- Holds one leg of a carrying handle in its socket on a pool robot's shell, from inside.
- Datum: the leg's axis, at the plane where the ribs end.
- The socket's opening is 54 mm wide. Beside it, four thin ribs at 5 mm either side of the centre line give support from 27 mm outwards.
- One M6 bolt on the axis pulls towards a nut centred 7.5 mm above the plane. The bolt is 16 mm long under its head.
- The leg's end has a pad beside the bolt, about 10 mm long on the ribs' line, that meets the strap at the same plane.
- Worst load: 250 N along the axis, when the robot is lifted by one end of the handle.
- Room: 66 mm along the ribs' line, centred on the axis, as the chassis' wall stands 33 mm from it on one side. Across the line, 30 mm over the opening but only 16 mm beside it, where the shell curves down.
- Chlorinated or salted water; it stays wet between runs.
- 20,000 a year.

This is a short beam, loaded in its middle and held at its ends. At 65 mm long it reaches about 5 mm onto the ribs on each side of the opening.

The bending is greatest at the bolt, where the hole also takes metal away, so the strap is widest there: 19 mm, falling to 14 mm at the ends. With a 6.6 mm hole and 4 mm of thickness the section modulus is 12.4 x 4² / 6 = 33 mm³. Over a span of about 60 mm, 250 N gives 250 x 60 / 4 / 33 = 114 MPa, a little over half the yield stress of annealed 316 stainless. That steel is chosen for the chlorine and salt.

Tightening the bolt pulls far harder: 3 N m gives about 3 / (0.2 x 0.006) = 2500 N, which would bend the strap for good if only the ribs held it. The pad on the leg's end takes that force right beside the bolt.

A flat piece with one hole suits stamping at 20,000 a year: one stroke pierces and blanks it. The corners have a 4 mm radius, which spares the die and the fitter's fingers.

At 4 mm thick it also leaves 12 mm of the bolt, which reaches 4.5 mm past the nut's centre.

The model, in build123d:

```python
"""Handle strap. It lies across the socket's opening, inside the shell, and is widest at its bolt. z = 0 is the bolt head's side; z = 4 lies on the ribs."""

from build123d import *

CLEAR = {2.2: 2.5, 2.9: 3.3, 3.5: 4, 4: 4.5, 4.2: 4.7, 5: 5.5, 6: 6.6}
STRAP = (65, 19, 4)
STRAP_OUTLINE = [(STRAP[0] / 2, 7), (12, STRAP[1] / 2)]  # a quarter of it


def strap_outline():
    half = STRAP_OUTLINE + [(-x, y) for x, y in STRAP_OUTLINE[::-1]]
    return half + [(-x, -y) for x, y in half]


with BuildPart() as strap:
    with BuildSketch():
        Polygon(*strap_outline(), align=None)
        fillet(vertices(), STRAP[2])
        Circle(CLEAR[6] / 2, mode=Mode.SUBTRACT)
    extrude(amount=STRAP[2])

result = strap.part
```
